Design the cap of a gas regulator, 1,000 a year. It houses the setting spring and clamps the diaphragm's rim through a loose, greased ring. Heights are from that ring's top.

- Ring: 30.3 mm inside, 40.8 mm outside.
- Body, 316L: M44 × 1 male thread from -11.6 to -2.1 mm; shoulder at -13.6 mm.
- Diaphragm plate: 30 mm diameter, top at -0.5 mm; stop it at 0.
- Spring, 23 mm, and its sliding button, 24.7 mm, top at 36.5 mm.
- Setting screw, stainless: M10 × 1; 14 mm collar, top at 39.5 mm; stop it 1 mm higher.
- Knob: 17 mm hexagonal insert at 57.23 mm, to land after 6.75 mm. The knob's bore, at least 40.5 mm, then reaches down to 16.6 mm.
- Loads: 740 N from the screw; 1.6 kN if the line reaches 14 bar.
- Spring side at atmospheric pressure, without process gas.
- Unheated shelter, -40 to +74 °C.

No process gas reaches the cap, so it need not be stainless. I turn it from C360 brass, which cuts fast and does not gall on the stainless screw or the 316L body, and nickel-plate it for the shelter.

The inner land presses on the ring at 0, while the rim stays 0.6 mm above the body's shoulder, so tightening goes into the diaphragm's rim. The land reaches inward to 26.4 mm to stop the plate.

A 25 mm bore guides the button. Its ceiling at 40.5 mm stops the screw's collar, and 10 mm of M10 × 1 thread lies above. The top at 50.48 mm stops the knob at full setting.

Outside, two flats 48 mm apart take a spanner. The thinnest ring, at the thread relief, sees 1,600 N / 467 mm² = 3.4 MPa from the gas. The neck is 35 mm, clear of the knob's bore. A 3 mm vent sits below the knob's lowest position.

The model, in FreeCAD:

```python
"""Regulator bonnet, drawn up from its rim, which lies 13.02 mm below the ring's top.

MEMBRANE_Z, PLATE_Z, BUTTON_Z, SCREW_Z and CAP_Z are heights from the regulator body's base.
"""

import FreeCAD as App
import Part
from FreeCAD import Vector

FINE = 1
RELIEF_W = 2
EDGE, LEAD = 0.3, 0.7  # a broken edge; the lead of a thread
NECK_FILLET = 1
CAP_THREAD = 44
MEMBRANE_Z = 46
OVERTRAVEL = 0.5
MEMBRANE_T = 0.12
PLATE_H = 3
SLIP_H = PLATE_H + OVERTRAVEL
RANGE_SPRING = dict(wire=4, outer=23, active_coils=3.5, free_length=34.1, fitted_length=34)
BUTTON_H = 3
DIMPLE_H = 1.5
SCREW_D = 10
TIP_L = 2.5
STOP_H = 2
BACK_TURNS = 1
PLATE_Z = MEMBRANE_Z + MEMBRANE_T
BUTTON_Z = PLATE_Z + PLATE_H + RANGE_SPRING["fitted_length"]
SCREW_Z = BUTTON_Z + BUTTON_H - DIMPLE_H
CAP_D, CAP_AF, CAP_SHOULDER, CAP_NECK_D = 51, 48, 22, 35
CAP_Z = 36.6
CAP_H = 63.5
CAP_TOP_D = 32.5
CAP_NUT_THREAD = (30, 46)
CAP_BORE, CAP_RELIEF_D, VENT_D, VENT_Z = 25, 44.3, 3, 26  # spring room and its vent
CAP_LAND, CAP_CEILING = PLATE_Z + SLIP_H - CAP_Z, SCREW_Z + TIP_L + STOP_H + BACK_TURNS * FINE - CAP_Z


def rod(d, z0, z1):
    """A round feature on the axis."""
    return Part.makeCylinder(d / 2, z1 - z0, Vector(0, 0, z0))


def rims(piece, *places):
    """The round edges about the axis at these (diameter, height)."""
    circles = [e for e in piece.Edges if isinstance(e.Curve, Part.Circle)]
    return [e for e in circles if any(abs(2 * e.Curve.Radius - d) + (e.Curve.Center - Vector(0, 0, z)).Length < 0.01 for d, z in places)]


def flats(piece, af, z0, z1, size=60):
    """Two spanner flats that face along x."""
    for x in (-af / 2 - size, af / 2):
        piece = piece.cut(Part.makeBox(size, size, z1 - z0, Vector(x, -size / 2, z0)))
    return piece


bonnet = rod(CAP_D, 0, CAP_SHOULDER)
bonnet = bonnet.fuse(rod(CAP_NECK_D, CAP_SHOULDER, CAP_NUT_THREAD[1]))
bonnet = bonnet.fuse(rod(CAP_TOP_D, CAP_NUT_THREAD[1], CAP_H)).removeSplitter()
bonnet = bonnet.makeFillet(NECK_FILLET, rims(bonnet, (CAP_NECK_D, CAP_SHOULDER)))
bonnet = bonnet.makeChamfer(LEAD, rims(bonnet, (CAP_D, 0), (CAP_D, CAP_SHOULDER), (CAP_NECK_D, CAP_NUT_THREAD[1]), (CAP_TOP_D, CAP_H)))
bonnet = flats(bonnet, CAP_AF, 0, CAP_SHOULDER)
for d, z in ((CAP_THREAD, CAP_LAND), (CAP_BORE, CAP_CEILING), (SCREW_D, CAP_H)):
    bonnet = bonnet.cut(rod(d, 0, z))
bonnet = bonnet.cut(rod(CAP_RELIEF_D, CAP_LAND - RELIEF_W, CAP_LAND))
bonnet = bonnet.makeChamfer(EDGE, rims(bonnet, (CAP_THREAD, 0)))
bonnet = bonnet.makeChamfer(LEAD, rims(bonnet, (CAP_BORE, CAP_LAND)))  # leads the button in
bonnet = bonnet.cut(Part.makeCylinder(VENT_D / 2, CAP_NECK_D / 2, Vector(0, CAP_NECK_D / 4, VENT_Z), Vector(0, 1, 0)))

result = bonnet
Part.show(result)
```
